This sleeve centres a 12 kg loaded centrifuge rotor on its spindle head at 4,700 rpm and lets the user lift it off freely. Heights are from the foot of the head's cone. The cone narrows from 41 mm across at 0 to 29.9 mm at 13 mm, and a 29.9 mm cylinder continues above. Two pawls swing out of the head with their undersides at 27.6 mm, reaching 17.8 mm from the axis, and must hold the sleeve down. The rotor body has a 42 mm bore and its underside lies at 7 mm. Four M5 screws, on a 26.5 mm radius, clamp it from above and end at -1 mm. A pickup below reads two opposed magnets, 8 x 3 mm, on the same radius. The rotor is autoclaved at 121 °C, and 2,000 are built a year.

Centring depends on the bore, cone and top being true to each other, so this is a turned part. I use 303 stainless, which cuts well, and passivate it for the autoclave.

The inner cone matches the head's, about 23 degrees to the axis. That is steeper than the friction angle even at a coefficient of 0.4, about 22 degrees, so the rotor should not jam. Above it, 14 mm of 30 mm bore guides the sleeve down with 0.1 mm of play, about 0.07 mm once the neck is pressed in and the bore closes slightly, and the cone then takes up that play.

The top rises outward at 7 degrees, from 27.2 to 27.9 mm. The pawls swing out over this ramp. At their 17.8 mm reach it stands at 27.56 mm as drawn, 0.04 mm below them, and they can rise another 0.1 mm in their slots. So they catch the sleeve only after a lift of about 0.14 mm and do not hold it down on its cone, as they must. The whole ramp must stand 0.2 mm higher, from 27.4 to 28.1 mm. The pawls then still pass over its inner edge when they lie lowest, at 27.5 mm, and when pushed up to 27.7 mm they close on it 17.4 mm from the axis, within their reach.

Outside, a 42.05 mm neck presses into the rotor body. Below it, a flange 66 mm across and 8 mm thick bears on the body's underside, and the four screws thread through its full thickness. Two pockets, 8.1 mm across and 3 mm deep, hold the magnets flush in its lower face.

The model, in OpenSCAD:

```openscad
// Hub sleeve, upright on the spindle's axis. The foot of the head's cone, the brief's zero, is at z = 185.

$fn = 192;
eps = 0.01;

HEAD_R = 15;
CONE_R = 20.5;
HEAD_Z = 183;
CONE_TOP = 198;
SLOT_Z = 212.5;
HUB_R = 33;
HUB_Z = 192;
CROSS_H = 36;
SLEEVE_R = 21;
CROSS_TOP = HUB_Z + CROSS_H;
HUB_CIRCLE = 26.5;
MAGNET_D = 8;
MAGNET_T = 3;
HUB_SCREWS = [45, 135, 225, 315];
MAGNETS = [0, 180];  // their pattern tells the motor's pickup which rotor is on

module holes(d, depth, angles, z) {
    for (a = angles)
        rotate([0, 0, a])
            translate([HUB_CIRCLE, 0, z])
                cylinder(d = d, h = depth);
}

SLEEVE_BORE = [
    [SLEEVE_R - 0.5, SLOT_Z + 0.4],
    [HEAD_R, SLOT_Z - 0.3],
    [HEAD_R, CONE_TOP - 0.12],
    [CONE_R, HEAD_Z + 2],
    [CONE_R + 0.5, HEAD_Z + 1]
];  // from the top down: 7 degree ramp, guide bore, cone, flared mouth
SLEEVE_OUTSIDE = [
    [HUB_R, HEAD_Z + 1],
    [HUB_R, HUB_Z],
    [SLEEVE_R + 0.025, HUB_Z],
    [SLEEVE_R + 0.025, SLOT_Z - 1.5]
];  // flange, then the neck that is pressed into the rotor body

module sleeve() {
    difference() {
        rotate_extrude()
            polygon(concat(SLEEVE_OUTSIDE, SLEEVE_BORE));
        holes(5, 60, HUB_SCREWS, CROSS_TOP + 6 - 60);
        holes(MAGNET_D + 0.1, MAGNET_T + eps, MAGNETS, HEAD_Z + 1 - eps);
    }
}

sleeve();
```
